- Holds a pack of two copper blades between two leaf springs. The springs press the blades onto switch contacts, and this part sets how far they are bent.
- Datum: the pack's mid-plane. Outer faces of the leaves 5.5 mm to each side; leaves 0.8 mm thick with 2.2 mm holes.
- Blades between them have 3.3 mm holes and must float freely.
- Each leaf pulls with 60 N, and changes by about 24 N per mm at each tip.
- Room beyond the leaves: 1.1 mm.
- The pack is never taken apart. 150,000 a year.

A plain rivet would let the press stroke decide the springs' distance, and with it the contact force. This one has shoulders: a 3 mm body, 9.4 mm long, with a 2 mm tenon at each end. The leaves seat on the shoulders, and only the tenons are spread over them. If the body is 0.1 mm out, each leaf moves 0.05 mm and its tip force changes by just over 1 N.

It is cold headed from C10C wire, which is soft enough to spread, and zinc plated. The body leaves the blades 0.15 mm a side to float.

The spread heads are 3.2 mm wide and 0.8 mm high, 0.3 mm inside the room. Sixty newtons on a 2 mm tenon is 19 MPa, and 14 MPa under the head, so strength doesn't decide the size.

The model, in OpenSCAD:

```openscad
// Rivet. A shouldered rivet. Its two tenons are spread over the leaves to the diameter head.

$fn = 96;

PACK = 5.5;
RIVET_D = 3;  // its shoulders set the leaves' distance, and so the contact force
TENON_D = 2;
HEAD_D = 3.2;
HEAD_H = 0.8;
LEAF_T = 0.8;
head = HEAD_D;

module rivet() {
    cylinder(d = RIVET_D, h = 2 * (PACK - LEAF_T), center = true);
    cylinder(d = TENON_D, h = 2 * PACK, center = true);
    for (side = [0, 1])
        mirror([0, 0, side])
            translate([0, 0, PACK])
                cylinder(d = head, h = HEAD_H * pow(HEAD_D / head, 2));
}

rivet();
```
